We need a pipe that keeps a robot's wiring off a hollow shaft spinning at up to 3,470 rpm. The wiring is a bundle of 24 mm diameter that twists as the arm turns.

Measure upward from the pipe's lower stop. From 0 to 10 mm an acetal ring with a 27.92 mm bore grips the pipe and turns it with the arm, 225° each way at up to 672°/s. From 118 to 124 mm a fixed acetal guide with a 28.3 mm bore steadies the other end; its shoulder is at 124 mm. The spinning shaft lies between 13 and 115 mm and has a 31 mm bore. There is grease nearby, and the joint gets warm. The pipe has to go in from below. Quantity: 400 a year.

Ring and guide set the outside at 28 mm, which leaves 1.5 mm all round to the spinning shaft. The bundle sets the inside. A 1.5 mm wall gives a 25 mm bore and 0.5 mm around the wiring; a 2 mm wall would leave none.

I take drawn 304 tube, which needs no coating where it rubs in the guide. There it slides at only 11.7 rad/s × 14 mm = 164 mm/s. The tube is cut and faced to 123 mm, so it ends 1 mm short of the guide's shoulder and still reaches 5 mm into the guide.

The ring's bore is 0.08 mm smaller than the pipe, for a press fit. A 0.5 mm chamfer leads that end in, and the shop knurls it so that the plastic still holds when warm. Both inside edges are chamfered, 0.3 mm at the guide's end, to spare the wires.

The part in FreeCAD (millimetres):

```python
"""J1 cable pipe, drawn upside down: z = 0 is its lower end, at the stop in the ring, and -z points up to the guide."""

import FreeCAD as App
import Part
from FreeCAD import Vector

LEAD_IN = 0.5

J1_PIPE_L = 123


def pipe_profile(size, length):
    return [(size[0], 0, LEAD_IN), (size[0], -length, 0.2), (size[0] - 2 * size[1], -length, 0.3), (size[0] - 2 * size[1], 0, 0.2)]


size = (28, 1.5)  # diameter, wall
length = J1_PIPE_L

base = Vector(0, 0, -length)
pipe = Part.makeCylinder(size[0] / 2, length, base).cut(Part.makeCylinder(size[0] / 2 - size[1], length, base))

for diameter, z, chamfer in pipe_profile(size, length):
    rim = [
        e for e in pipe.Edges
        if isinstance(e.Curve, Part.Circle)
        and abs(e.Curve.Radius - diameter / 2) < 1e-4
        and abs(e.Curve.Center.z - z) < 1e-4
    ]
    pipe = pipe.makeChamfer(chamfer, rim)

result = pipe
Part.show(result)
```
